We need the cockpit of a push-along toy: a seat for a 50 g figure, 30 mm wide, and the canopy's hinge. Datum: toy's centre, floor z 0, nose −y; mm.

It sits on a deck, top z 41, 1.4 thick, open over x ±39.5, y ±29.6. Slots have outer edges at x ±42.2 (y −22, 11.2 long) and ±21.5 (y 58, 10.4 long); a hole 28 × 18 lies at y 60. Posts at (±21.5, 2.5) end at z 41.8. Wheel housings below reach z 26.2.

The canopy's pins, x ±10 to ±21.5, lie at y 64, z 70: 4.4 across, with a flat 1.2 noseward of the axis when shut. They go in from above. At 100° open, its side cheeks (x ±22 to ±23) have their upper edge at z 76.6 over y 41; stop them there. Shut, it leaves x ±48, y from −61, z to 108.

Hands press 90 N on the seat and push 30 N on the canopy.

Snaps, wells and hinge belong in one piece, so this is an injection moulding in impact-grade PP with 1.2 mm walls.

The well's floor rests on the posts, which take the seat press. The cushion is 35 mm wide, and the footwell drops to z 28.5, so its underside clears the housings by 1.1 mm.

Two hollow towers hold the pins in 4.7 mm seats. Each throat is 2.5 mm wide, against 3.4 mm across the pin's flat, so a slit frees the front jaw to spring 0.9 mm. As the canopy opens, the pin turns its full 4.4 mm across the throat.

Two ears on the backrest stop the cheeks 23 mm ahead of the hinge. The stop therefore presses the pins down into their seats. Two side slides form the seats and the ears' undersides.

Four clips hook 1.1 mm under the deck. A tail web and two ribs reach 3 mm into its openings with 0.2 mm of play, so that the clips need not take sideways pushes alone.

The part in FreeCAD (millimetres):

```python
"""Cabin."""

import math
import FreeCAD as App
import Part
from FreeCAD import Vector

LENGTH = 260
DECK = 41
WALL = 1.4
CABIN_WALL = 1.2
PLAY = 0.3
FINE_DRAFT = 0.6
PAST = 2  # how far the footwell's block runs past the well, the ears into the backrest, and their web below them
PLINTH = [(DECK, 42, -60, 42, 24), (51, 40.5, -58.5, 40.5, 22.5)]
DASH = [(45, 30, -56, -34.5, 10), (56, 27, -54, -37, 8), (66, 21, -51, -40.5, 5)]
WELL = [(43, 30, -32, 26, 9), (55, 31, -33, 27, 10)]
FOOTWELL = [(28.5, 24, -27.5, -8, 5), (45, 25, -28, -6.5, 6)]
CUSHION = [(DECK, 18, -2.5, 26, 5), (47, 17.5, -2, 26, 5)]
BACKREST = [(DECK, 20, 17, 58, 8), (56, 19.4, 19.5, 56.5, 8), (69, 18, 22, 54, 8), (80, 14, 24, 49, 7), (91, 11, 26.5, 42, 6)]
POST = [(DECK, 17, 36, 72.4, 4), (59.5, 16, 44, 71.7, 4)]  # the bridge between the hinge lugs
CABIN_EDGE, POST_EDGE, HEAD_EDGE, WELL_EDGE, WELL_RIM = 3, 1.6, 5, 2, 1.2
BUTTON_W, BUTTON_L, BUTTON_H, BUTTON_PITCH = 7, 3.5, 0.6, 11
CLIP_W, CLIP_T, CLIP_BARB, CLIP_NOSE, CLIP_GAP, CLIP_DROP = 10, 1.8, 1.3, 4.5, 0.2, 0.3
BRACE_T, BRACE_PITCH = 0.8, 16  # thickness of the cabin's ribs at the deck; spacing of the two beside a front clip
TOE_L, TOE_H, TOE_LEAD = 5, 3, 0.3  # the ribs' ends that stand in the deck's openings
DECK_LEDGE = 2.5
TAIL_HOLE_Y = 60
TAIL_HOLE_W = 28
HINGE_Y, HINGE_Z, CANOPY_OPEN = 64, 70, 100
HINGE_D = 4.4
HINGE_GAP = 0.5
LUG_IN, LUG_OUT, LUG_TIP, LUG_R = 10.5, 21, 71.4, 1.5
LUG_FRONT, LUG_BACK, LUG_SHOULDER, LUG_TOP = 37, 73, 60, 71.3
JAW_ROOT, JAW_T, JAW_TOP, JAW_SLIT = 2.6, 1.9, 5, 1.2  # the sprung front jaw
JAW_HOOK, JAW_LIP, JAW_LAND = 0.6, 1.9, 0.5  # the throat's edges, before and behind the axis
CHEEK = [(-1, -28), (-10, -2), (-10.5, 25)]  # the front edge of the canopy's cheeks from the heel up, from the hinge's axis
EAR_Y, EAR_T, EAR_X, EAR_H, EAR_R, EAR_WEB = 41, 2.2, 27, 11, 5, 1  # the stops on the backrest
CLIP_Z = DECK - WALL - CLIP_DROP
HINGE_SEAT = (HINGE_D + PLAY) / 2
LUG_LEAN = (HINGE_Z - DECK) * math.tan(math.radians(FINE_DRAFT))
CHEEK_X = LUG_OUT + LUG_LEAN + HINGE_GAP  # its inner face, at the deck
CLIPS = [(PLINTH[0][1], -22, 0.6), (LUG_OUT + LUG_LEAN, 58, 0.2)]  # x of the outer face, y, room at each end of its slot
CLIP_WALLS = [(PLINTH[1][0], PLINTH[0][1] - PLINTH[1][1]),  # z of the top of the wall over each clip, and its lean
              (LUG_SHOULDER, LUG_LEAN * (LUG_SHOULDER - DECK) / (HINGE_Z - DECK))]


def tan(degrees):
    return math.tan(math.radians(degrees))


def mirrored(half):
    """The points of a symmetric section, from those on its right side."""
    return half + [(-u, v) for u, v in half[::-1] if u]


def flipped(shape):
    """The same shape on the left side."""
    return shape.mirror(Vector(0, 0, 0), Vector(1, 0, 0))


def outline(points):
    """The closed polygon through the points."""
    return Part.makePolygon(points + points[:1])


def rectangle(x0, x1, y0, y1):
    return [(x0, y0), (x1, y0), (x1, y1), (x0, y1)]


def grown(points, distance):
    """A counterclockwise polygon with each side moved outward, and sharp corners."""
    result = []
    for a, b, c in zip(points[-1:] + points[:-1], points, points[1:] + points[:1]):
        m = Vector(b[1] - a[1], a[0] - b[0], 0).normalize()
        n = Vector(c[1] - b[1], b[0] - c[0], 0).normalize()
        step = (m + n) * (distance / (1 + m.dot(n)))
        result.append((b[0] + step.x, b[1] + step.y))
    return result


def tapered(points, z, height, taper):
    """A drafted prism on a polygon at height z; it narrows away from there if taper is positive."""
    end = grown(points, -abs(height) * tan(taper))
    return Part.makeLoft([outline([Vector(x, y, z) for x, y in points]),
                          outline([Vector(x, y, z + height) for x, y in end])], True, True)


def slot(centre, length, width):
    """A slot along x, by its overall size."""
    r, half = width / 2, (length - width) / 2
    left, right, up = centre - Vector(half, 0, 0), centre + Vector(half, 0, 0), Vector(0, r, 0)
    return Part.Wire([
        Part.LineSegment(left - up, right - up).toShape(),
        Part.makeCircle(r, right, Vector(0, 0, 1), -90, 90),
        Part.LineSegment(right + up, left + up).toShape(),
        Part.makeCircle(r, left, Vector(0, 0, 1), 90, 270),
    ])


def tapered_slot(centre, length, width, height, taper):
    inset = height * tan(taper)
    return Part.makeLoft([slot(centre, length, width),
                          slot(centre + Vector(0, 0, height), length - 2 * inset, width - 2 * inset)], True, True)


def rounded(x0, x1, y0, y1, r, z):
    """A rounded rectangle at height z."""
    up = Vector(0, 0, 1)
    return Part.Wire([
        Part.LineSegment(Vector(x0 + r, y0, z), Vector(x1 - r, y0, z)).toShape(),
        Part.makeCircle(r, Vector(x1 - r, y0 + r, z), up, 270, 360),
        Part.LineSegment(Vector(x1, y0 + r, z), Vector(x1, y1 - r, z)).toShape(),
        Part.makeCircle(r, Vector(x1 - r, y1 - r, z), up, 0, 90),
        Part.LineSegment(Vector(x1 - r, y1, z), Vector(x0 + r, y1, z)).toShape(),
        Part.makeCircle(r, Vector(x0 + r, y1 - r, z), up, 90, 180),
        Part.LineSegment(Vector(x0, y1 - r, z), Vector(x0, y0 + r, z)).toShape(),
        Part.makeCircle(r, Vector(x0 + r, y0 + r, z), up, 180, 270),
    ])


def edges_at(shape, z):
    """The edges centred on height z."""
    return [e for e in shape.Edges if abs(e.CenterOfMass.z - z) < 1e-3]


def plan(row, inset, z):
    """The rounded rectangle of a cabin row at height z, drawn in by inset."""
    _, half, front, back, radius = row
    return rounded(inset - half, half - inset, front + inset, back - inset, radius - inset, z)


def mound(rows, inset, edge=CABIN_EDGE):
    """A drafted body with a rounded top edge, or the room under it."""
    heights = [rows[0][0] - inset / 5, *(row[0] for row in rows[1:-1]), rows[-1][0] - inset]
    part = Part.makeLoft([plan(row, inset, z) for row, z in zip(rows, heights)], True, len(rows) == 2, False, 8)
    return part.makeFillet(edge - inset, edges_at(part, heights[-1]))


def well(rows, wall):
    """A drafted well with a rounded floor, or with a wall its outside."""
    floor = rows[0][0] - wall
    part = Part.makeLoft([plan(rows[0], -wall, floor), plan(rows[1], -wall, rows[1][0])], True, True)
    return part.makeFillet(WELL_EDGE + wall, edges_at(part, floor))


def lug(inset):
    """The right hinge lug, a hollow tower with the jaws on its shoulder; or the room in it, which rises behind the pin's seat."""
    foot, shoulder, lean = DECK - inset / 5, LUG_SHOULDER - inset, (LUG_BACK - LUG_TIP) / (LUG_TOP - DECK)
    front, saddle, crest = HINGE_Y - HINGE_SEAT, HINGE_Y - HINGE_SEAT + JAW_SLIT + inset, HINGE_Z + JAW_TOP
    if inset:
        top = [(saddle, shoulder), (saddle + 0.2, HINGE_Z - HINGE_SEAT - inset), (HINGE_Y + HINGE_SEAT, HINGE_Z - HINGE_SEAT - inset),
               (HINGE_Y + HINGE_SEAT + inset, HINGE_Z - inset), (HINGE_Y + HINGE_SEAT + inset + 0.1, LUG_TOP - inset / 2), (LUG_BACK, LUG_TOP - 1.5 * inset)]
    else:
        top = [(front - JAW_ROOT - 1, shoulder), (front - JAW_ROOT, shoulder + 1), (front - JAW_T, HINGE_Z + HINGE_SEAT), (front - JAW_LAND, crest),
               (HINGE_Y, crest), (HINGE_Y + HINGE_SEAT, crest - 1.5), (LUG_TIP, LUG_TOP), (LUG_BACK, LUG_TOP - 1)]
    middle, sections = (LUG_IN + LUG_OUT) / 2, []
    for z in (foot, crest):
        half, back = (LUG_OUT - LUG_IN) / 2 + (HINGE_Z - z) * tan(FINE_DRAFT) - inset, LUG_BACK - (z - DECK) * lean - inset
        sections.append(rounded(middle - half, middle + half, 0, back, LUG_R - inset / 2, z))
    tower = Part.makeLoft(sections, True, True)
    side = [(LUG_FRONT + inset, foot), (POST[1][2] + 1 + inset, shoulder), *top, (LUG_BACK + 1, foot)]
    profile = Part.Face(outline([Vector(0, y, z) for y, z in side]))
    return tower.common(profile.extrude(Vector(2 * LUG_OUT, 0, 0)))


def cockpit(inset):
    """Sill, wells, dashboard, seat and hinge lugs, or the room under them."""
    block = Part.Face(plan(FOOTWELL[1], -PAST - inset, DECK))
    part = mound(PLINTH, inset).fuse(block.extrude(Vector(0, 0, FOOTWELL[0][0] - DECK - PAST - inset))).removeSplitter()
    for rows, rim in ((WELL, PLINTH[1][0]), (FOOTWELL, WELL[0][0])):
        part = part.cut(well(rows, inset))
        if not inset:
            _, half, front, back, _ = rows[1]
            edges = [e for e in edges_at(part, rim)
                     if e.BoundBox.XMin > -half - 0.5 and e.BoundBox.XMax < half + 0.5
                     and e.BoundBox.YMin > front - 0.5 and e.BoundBox.YMax < back + 0.5]
            part = part.makeFillet(WELL_RIM, edges)
    part = part.fuse([mound(DASH, inset), mound(CUSHION, inset), mound(POST, inset, POST_EDGE), mound(BACKREST, inset, HEAD_EDGE)])
    part = part.removeSplitter()
    right = lug(inset)
    if not inset:
        # Jaws for the canopy's pins
        right = right.cut(hinge_seat(LUG_OUT))
    return part.fuse([right, flipped(right)]).removeSplitter()


def hinge_seat(length):
    """The seat through the right lug, with its throat, its lead-in and the slit that frees the front jaw; it widens outward, for its slide."""
    slit, land = HINGE_Z - LUG_SHOULDER, HINGE_SEAT + JAW_LAND
    # The cone's seam lies in the throat
    pin = Part.makeCone(HINGE_SEAT, HINGE_SEAT + length * tan(FINE_DRAFT), length).rotated(Vector(0, 0, 0), Vector(0, 0, 1), 90)
    throat = tapered([(-JAW_HOOK, 0), (JAW_LIP, 0), (JAW_LIP, land - JAW_LAND), (HINGE_SEAT + 1, JAW_TOP + 1), (-HINGE_SEAT, JAW_TOP + 1), (-JAW_HOOK, land)],
                     0, length, -FINE_DRAFT)
    gap = tapered_slot(Vector(0, 0, 0), slit, JAW_SLIT, length, -FINE_DRAFT).rotated(Vector(0, 0, 0), Vector(0, 0, 1), 90)
    gap = gap.translated(Vector(-HINGE_SEAT + JAW_SLIT / 2 + 0.1, -slit / 2 + 0.2, 0))
    # x, y and z of the profile become y, z and x
    place = App.Placement(Vector(LUG_IN - HINGE_GAP, HINGE_Y, HINGE_Z), App.Rotation(Vector(1, 1, 1), 120))
    return pin.fuse([throat, gap]).removeSplitter().transformed(place.toMatrix())


def ear_foot(y):
    """The height at which the front edge of the open canopy's heel passes y."""
    turn = App.Rotation(Vector(0, 0, 1), -CANOPY_OPEN)
    a, b = [turn.multVec(Vector(u, v, 0)) for u, v in CHEEK[:2]]
    return HINGE_Z + a.y + (y - HINGE_Y - a.x) * (b.y - a.y) / (b.x - a.x)


def under_ears(inner, outer):
    """The room under the right ear, from inner to outer in x; its ceiling is the stop's face, and rises outward for its slide."""
    sections = []
    for x in (inner, outer):
        grow = (x - CHEEK_X) * tan(FINE_DRAFT)
        front, back = EAR_Y - EAR_T - grow, EAR_Y + EAR_T + grow
        sections.append(outline([Vector(x, front, DECK), Vector(x, back, DECK),
                                 Vector(x, back, ear_foot(back) + grow), Vector(x, front, ear_foot(front) + grow)]))
    return Part.makeLoft(sections, True, True)


def tail_web():
    """The web across the tail as it lies at the deck, with a flange against each side of the tail's hole"""
    span = TAIL_HOLE_W - 2 * CLIP_GAP
    outer, inner = span / 2, span / 2 - BRACE_T
    half = [(inner, -BRACE_T / 2), (inner, -TOE_L / 2), (outer, -TOE_L / 2), (outer, TOE_L / 2), (inner, TOE_L / 2), (inner, BRACE_T / 2)]
    return mirrored([(x, TAIL_HOLE_Y + y) for x, y in half])


def braces():
    """Inside the cabin: a thicker wall over each clip, a rib across the sill on each side of a front clip, and the tail's web"""
    sill, front, _ = CLIPS[0]
    right = []
    for (x, y, _), (top, lean) in zip(CLIPS, CLIP_WALLS):
        sections = []
        for z, inset in ((DECK, 0), (top, lean)):
            half = CLIP_W / 2 + (z - DECK) * tan(FINE_DRAFT)
            sections.append(outline([Vector(u, v, z) for u, v in rectangle(x - inset - CLIP_T, x - inset, y - half, y + half)]))
        right.append(Part.makeLoft(sections, True, True))
    for y in (front - BRACE_PITCH / 2, front + BRACE_PITCH / 2):
        right.append(tapered(rectangle(FOOTWELL[1][1], sill, y - BRACE_T / 2, y + BRACE_T / 2), DECK, PLINTH[1][0] - DECK, -FINE_DRAFT))
    return right + [flipped(brace) for brace in right] + [tapered(tail_web(), DECK, LUG_SHOULDER - DECK, -FINE_DRAFT)]


def toes():
    """The tail's web and a rib in each sill run on into the deck's openings. They take a push from the side, which would unhook the clips"""
    sill, front, _ = CLIPS[0]
    x, y = sill - DECK_LEDGE - CLIP_GAP, front + BRACE_PITCH / 2
    rib = tapered(rectangle(x - TOE_L, x, y - BRACE_T / 2, y + BRACE_T / 2), DECK, -TOE_H, FINE_DRAFT)
    result = []
    for toe in (rib, flipped(rib), tapered(tail_web(), DECK, -TOE_H, FINE_DRAFT)):
        ends = sorted(edges_at(toe, DECK - TOE_H), key=lambda e: e.CenterOfMass.x)
        result.append(toe.makeChamfer(TOE_LEAD, [ends[0], ends[-1]]))
    return result


foot = ear_foot(EAR_Y)

# Two ears on the backrest. The open canopy's heels come up under them, so that its pins are pressed down into their seats
shape = mirrored([(EAR_X, foot - 1), (EAR_X - 0.5, foot + EAR_H * 0.7), (BACKREST[-1][1] - PAST, foot + EAR_H)])
ears = Part.Face(outline([Vector(x, 0, z) for x, z in shape])).extrude(Vector(0, LENGTH / 2, 0))
ears = ears.makeFillet(EAR_R, edges_at(ears, foot + EAR_H * 0.7))
ears = ears.common(tapered_slot(Vector(0, EAR_Y, foot - 1), 2 * EAR_X - 0.4, EAR_T, EAR_H + 2, 1))
under = under_ears(0, EAR_X + 1)
ears = ears.cut([under, flipped(under)])

room = cockpit(CABIN_WALL)
# A web inside the backrest ties the ears together
web = rectangle(-EAR_X, EAR_X, EAR_Y - EAR_WEB / 2, EAR_Y + EAR_WEB / 2)
room = room.cut(tapered(web, foot - PAST, 2 * EAR_H, -FINE_DRAFT))
room = room.cut(braces())

# Four clips that catch under the deck
clips = []
for x, y, _ in CLIPS:
    hook = [(x - CLIP_T, DECK), (x - CLIP_T + 0.1, CLIP_Z), (x - CABIN_WALL + 0.1, CLIP_Z - CLIP_NOSE), (x - 0.4, CLIP_Z - CLIP_NOSE),
            (x + CLIP_BARB, CLIP_Z - 0.5), (x + CLIP_BARB, CLIP_Z), (x, CLIP_Z), (x, DECK)]
    clip = Part.Face(outline([Vector(u, y - CLIP_W / 2, v) for u, v in hook])).extrude(Vector(0, CLIP_W, 0))
    clips += [clip, flipped(clip)]

part = cockpit(0).fuse(ears).removeSplitter()
part = part.cut(room)
part = part.fuse(clips)
part = part.fuse(toes())
# Three buttons on the dashboard
z, _, front, back, _ = DASH[-1]
buttons = [tapered_slot(Vector(i * BUTTON_PITCH, (front + back) / 2, z), BUTTON_W, BUTTON_L, BUTTON_H, 15) for i in (-1, 0, 1)]
part = part.fuse(buttons).removeSplitter()

result = part
Part.show(result)
```
